Each digit of a powered glove has a bellows that pushes with 13 N over its base joint. Something thin must run under the joint and keep its length, so that the push bends the finger and doesn't stretch the glove. x runs forward from the joint; z is zero at the underside of the finger panel's crown.

The panel covers it from x -21 or -17 forward, depending on the finger, and falls about 1.3 mm at 7.5 mm to each side. Behind x -25 it lies under the hand's cloth, whose crown is 2.2 mm higher. Over the index, middle and ring fingers that cloth is nearly flat, so its sides are 2 to 4 mm higher than the panel's; at the little finger's outer edge they are no higher. A bracket's patch is sewn through it from x -30 to -13. In front, the next such piece starts at x 4 or 8, depending on the finger, and a patch is sewn through both from x 12 to 22 or 14 to 24. The joint bends 80 degrees, against the skin. Quantity: 100,000 a year.

Woven polyester tape hardly stretches and still bends freely. At 15 x 0.5 mm, 13 N is a stress of only 1.7 MPa, so the width is there for the seams and to lie flat on the finger.

It is 60 mm long, 30 to each side of the joint. Behind, that reaches the far edge of the bracket's patch. In front it laps the next piece by at least 22 mm, so both cross seams of the patch there go through both layers.

Left flat, the tape would pucker where it passes from the panel to the higher hand cloth, and a pucker is slack that the bellows must first take up. So it is pressed over a hot form. Crown and edges step up together by 2.2 mm between 21 and 25 mm behind the joint, and the whole length is arched across to fit the finger. Level edges would suit only the little finger's outer side and the thumb's palm side. On the flatter cloth of the index, middle and ring fingers they would have to climb about 3 mm within the same 4 mm, which takes 5 mm of tape where a level form leaves 4, and the crown would pucker after all.

Nor could the arch behind the step be pressed from this tape with level edges: it would measure 17.1 mm round, and the tape is 15 mm wide and won't spread. With the edges behind x -25 raised as far as the crown, the arch there is the same as in front, 15.3 mm round, which is within the tape's tolerance on width, and all its threads climb alike. On the index, middle and ring fingers the sides of the cloth lie up to 1.8 mm higher still, and the seams draw the cloth down to the tape. At the little finger's outer edge and the thumb's palm-side edge the tape is sewn down to the lower cloth; that leaves about 0.6 mm loose at that edge only, and the rest of the width keeps the length.

CAD program (CadQuery, mm):

```python
"""Base stay tape. x is the brief's; z = 0 lies 5 mm below the brief's, so the underside of the panel's crown is at z = 5."""

import cadquery as cq

STAY_TAPE_W = 15
STAY_TAPE_T = 0.5
STAY_TAPE_REACH = 30
# x, then the underside's edges and crown, as pressed: both step up to the hand back
BASE_TAPE_ROWS = ((-STAY_TAPE_REACH, 5.4, 6.7), (-25, 5.4, 6.7), (-21, 3.2, 4.5), (STAY_TAPE_REACH, 3.2, 4.6))


def base_tape_section(x, edge, crown):
    return (
        cq.Workplane("YZ", origin=(x, 0, 0))
        .moveTo(-STAY_TAPE_W / 2, edge)
        .threePointArc((0, crown), (STAY_TAPE_W / 2, edge))
        .lineTo(STAY_TAPE_W / 2, edge + STAY_TAPE_T)
        .threePointArc((0, crown + STAY_TAPE_T), (-STAY_TAPE_W / 2, edge + STAY_TAPE_T))
        .close()
        .val()
    )


tape = cq.Solid.makeLoft([base_tape_section(*row) for row in BASE_TAPE_ROWS], True)

result = cq.Workplane(obj=tape).clean()
```
